The rotor of a ten-pole servo motor needs a laminated core, 44.1 mm long. This is its sheet.

It is pressed on a knurled shaft seat of 26 mm. Round it go ten magnets per row, each 11.6 wide with a flat base and 3 high at the middle; over their crowns the rotor must measure 45.5. Two rows lie along the core, and the second is turned by 3°. The magnets are bonded and then banded, but something has to place them while the glue cures.

Each pole carries 0.37 mWb. The motor runs up to 6000 rpm past twelve stator slots and gives 8.36 N m at peak. We build 20,000 cores a year, so the sheets run to millions.

At 6000 rpm the twelve slots ripple the field at 1200 Hz, so thin sheet keeps eddy losses down. I take 0.35 mm M270-35A, 126 sheets to a core, and stamp it in a compound die, which cuts flats and bore in one stroke and keeps them true to each other.

The outline has ten flats, 19.75 from the centre: with 3 mm magnets that gives the 45.5 over the crowns. Between flats stands a keeper 1 wide and 0.6 high. It leaves 11.8 for the 11.6 magnet, enough to place it without a fixture, and is low enough to short little flux.

The bore is 25.98, a light press on the knurl. Behind each magnet are 6.8 mm of steel. Half a pole's flux there gives 0.185 mWb / (6.8 × 44.1 mm²) = 0.6 T, far from saturation. One sheet serves both rows: half of the stack is simply turned by 3°.

CAD program (FreeCAD, mm):

```python
"""Rotor lamination."""

import FreeCAD as App
import Part
from FreeCAD import Vector
from math import cos, radians, sin

PRESS = 0.02
LAMINATION_T = 0.35  # over its bonding varnish; the stack is gauged to its length within half a sheet
POLES = 10
CORE_FLAT = 19.75
KEEPER_W = 1
KEEPER_H = 0.6
CORE_SEAT_D = 26
ROTOR_BORE = CORE_SEAT_D - PRESS


def polar(radius, angle):
    return radius * cos(radians(angle)), radius * sin(radians(angle))


def turn_by(point, angle):
    (x, y), (c, s) = point, polar(1, angle)
    return Vector(x * c - y * s, x * s + y * c, 0)


def rotor_points():
    """Ten flats for the magnets, with a keeper between each two."""
    foot = (CORE_FLAT - KEEPER_W / 2 * sin(radians(180 / POLES))) / cos(radians(180 / POLES))
    keeper = [(foot, -KEEPER_W / 2), (foot + KEEPER_H, -KEEPER_W / 2), (foot + KEEPER_H, KEEPER_W / 2), (foot, KEEPER_W / 2)]
    return [turn_by(p, (k + 0.5) * 360 / POLES) for k in range(POLES) for p in keeper]


points = rotor_points()
outline = Part.Face(Part.makePolygon(points + points[:1]))
lamination = outline.extrude(Vector(0, 0, LAMINATION_T))
lamination = lamination.cut(Part.makeCylinder(ROTOR_BORE / 2, LAMINATION_T + 2, Vector(0, 0, -1)))

result = lamination
Part.show(result)
```
